The front panel of a bench-top printer: it covers the control electronics and presents them to a user who stands or sits. 300 a year.

It goes in front of the frame, whose top edge is 80 mm above the bench, and may reach 80 mm forward. Two brackets hold it from inside, their outer faces 154.6 mm apart. Each has two M3 threads 30 mm above the bench, 10 and 20 mm forward of the panel's rear edge.

The electronics lie parallel to the face. Measured from the middle of its rear edge, x right and y toward the user: display frame 96.8 x 39.5 mm centred at (−12.5, 38.5), standing 0.4 mm out; a 6 mm knob shaft in a 7 mm bush at (61.5, 37); a 3.5 mm stop button at (61.5, 50). An SD card, 24 x 2.1 mm, goes in from the left at y 40, 16.9 mm below the face. The panel carries the display and, behind it, the console board with knob, button and card socket: they hang on four bought M3 x 20 studs, welded to the inside of the face at x −59 and 34, y 11 and 66.

Fingers push on it daily.

A hood folded from one sheet gives the face, the front and both sides without a joint on top. I chose 1.2 mm stainless 304, which needs no paint where fingers rub.

The face slopes 20° toward the user and is 71.5 mm long, so the panel reaches 67 mm forward. It is 157 mm wide, which puts the cheeks' inner faces on the brackets at 154.6 mm. Its rear edge is 68.5 mm above the bench, below the top of the frame.

The display's window is 0.6 mm larger than its frame, the shaft's hole 8 mm and the button's 4.1 mm. The left cheek has a slot of 26 x 3.1 mm for the card. Each cheek has two 3.4 mm holes for the bracket screws.

The front skirt is bent by 70°, so it hangs upright. It is a little wider than the face between the bends and so fills the front between the cheeks, with a gap of 0.2 mm a side. The underside stays open.

The part in FreeCAD (millimetres):

```python
"""Console, drawn face down: from the middle of the face's rear edge, x right, y down the slope toward the user, z into the panel."""

import FreeCAD as App
import Part
from FreeCAD import Vector
from math import cos, radians, sin, tan

PROFILE = 20
FACE = 105  # middle of the machine to a beam's outer face
FOOT_H = 20
BASE_H = 60
BASE_ROWS = (PROFILE / 2, BASE_H - PROFILE / 2)  # axes of the frame's lower and upper beams, above the frame's underside
CLEAR = {3: 3.4, 4: 4.5, 5: 5.5, 8: 9}  # clearance holes
SHEET_T = 1.2  # thin stainless sheet; every bend has an inner radius of one thickness
CONSOLE_W, CONSOLE_L, CONSOLE_SLOPE, CONSOLE_TOP, CONSOLE_BOTTOM = 157, 71.5, 20, 68.5, 26
LCD_AT = (-12.5, 38.5)
LCD_BEZEL = (96.8, 39.5)
KNOB_AT = (61.5, 37)
BUTTON_AT = (61.5, 50)
BUTTON_HOLE = 4.1
CARD_Y = 40
CARD = (32, 24, 2.1)
PCB_T, STUD_FLANGE, STUD_SPACER = 1.6, 1, 5
LCD_DEPTH = SHEET_T + STUD_FLANGE + STUD_SPACER
KEYS_DEPTH = LCD_DEPTH + 2 * PCB_T + STUD_SPACER  # underside of the console board
ANGLE_T = 3
ANGLE_LEG_HOLES = (5, 15)


def turned(point, angle):
    x, y, a = point[0], point[1], radians(angle)
    return x * cos(a) - y * sin(a), x * sin(a) + y * cos(a)


def polygon(points):
    return Part.Face(Part.makePolygon(points + points[:1]))


CONSOLE_BACK = FACE + 1
CARD_DEPTH = KEYS_DEPTH + 1.5


def in_console(forward, z):
    """(y, z) in the console of a point so far forward of its rear edge, at height z."""
    return turned((forward, CONSOLE_TOP - z), -CONSOLE_SLOPE)


t, bend = SHEET_T, 90 - CONSOLE_SLOPE
half, setback = CONSOLE_W / 2 - 2 * t, 2 * t * tan(radians(bend / 2))
length, reach = CONSOLE_L - setback, CONSOLE_L * cos(radians(CONSOLE_SLOPE))

# Top
lcd_w, lcd_h = LCD_BEZEL[0] + 0.6, LCD_BEZEL[1] + 0.6
top = Part.makeBox(2 * half, length, t, Vector(-half, 0, 0))
top = top.cut([
    Part.makeBox(lcd_w, lcd_h, t + 2, Vector(LCD_AT[0] - lcd_w / 2, LCD_AT[1] - lcd_h / 2, -1)),
    Part.makeCylinder(4, t + 2, Vector(*KNOB_AT, -1)),
    Part.makeCylinder(BUTTON_HOLE / 2, t + 2, Vector(*BUTTON_AT, -1)),
])

# Front skirt, drawn flat and folded up about the bend's axis
skirt, ear = CONSOLE_TOP - CONSOLE_L * sin(radians(CONSOLE_SLOPE)) - CONSOLE_BOTTOM - setback, t - 0.2
hinge = Vector(0, length, 2 * t)
front = polygon([
    Vector(x, length + y, 0)
    for x, y in [(-half, 0), (half, 0), (half + ear, ear), (half + ear, skirt), (-half - ear, skirt), (-half - ear, ear)]
])
front = front.extrude(Vector(0, 0, t)).rotated(hinge, Vector(1, 0, 0), bend)
front_bend = polygon([
    Vector(-half, length, 0), Vector(half, length, 0), Vector(half, length, t), Vector(-half, length, t)
]).revolve(hinge, Vector(1, 0, 0), bend)
parts = [front_bend, front]

# Cheeks
cheek = [(0, 2 * t), (length, 2 * t), in_console(reach, CONSOLE_BOTTOM + skirt - 1.6), in_console(reach, CONSOLE_BOTTOM), in_console(0, CONSOLE_BOTTOM), in_console(0, CONSOLE_TOP - 4)]
for side in (-1, 1):
    x = side * half
    parts.append(polygon([
        Vector(x, 0, 0), Vector(x, length, 0), Vector(x, length, t), Vector(x, 0, t)
    ]).revolve(Vector(x, 0, 2 * t), Vector(0, -side, 0), 90))
    outer = side * CONSOLE_W / 2
    parts.append(polygon([Vector(outer, y, z) for y, z in cheek]).extrude(Vector(-side * t, 0, 0)))

body = top.multiFuse(parts).removeSplitter()

# Screw holes through both cheeks
holes = [in_console(FACE + 2 * ANGLE_T + s - CONSOLE_BACK, FOOT_H + BASE_ROWS[0]) for s in ANGLE_LEG_HOLES]
cuts = [
    Part.makeCylinder(CLEAR[3] / 2, CONSOLE_W + 2, Vector(-CONSOLE_W / 2 - 1, y, z), Vector(1, 0, 0))
    for y, z in holes
]

# Card slot in the left cheek
slot_w, slot_h = CARD[1] + 2, CARD[2] + 1
slot = Part.makeBox(t + 2, slot_w, slot_h, Vector(-CONSOLE_W / 2 - 1, CARD_Y - slot_w / 2, CARD_DEPTH - slot_h / 2))
slot = slot.makeFillet(0.5, [e for e in slot.Edges if e.BoundBox.XLength > 1])
cuts.append(slot)

result = body.cut(cuts)
Part.show(result)
```
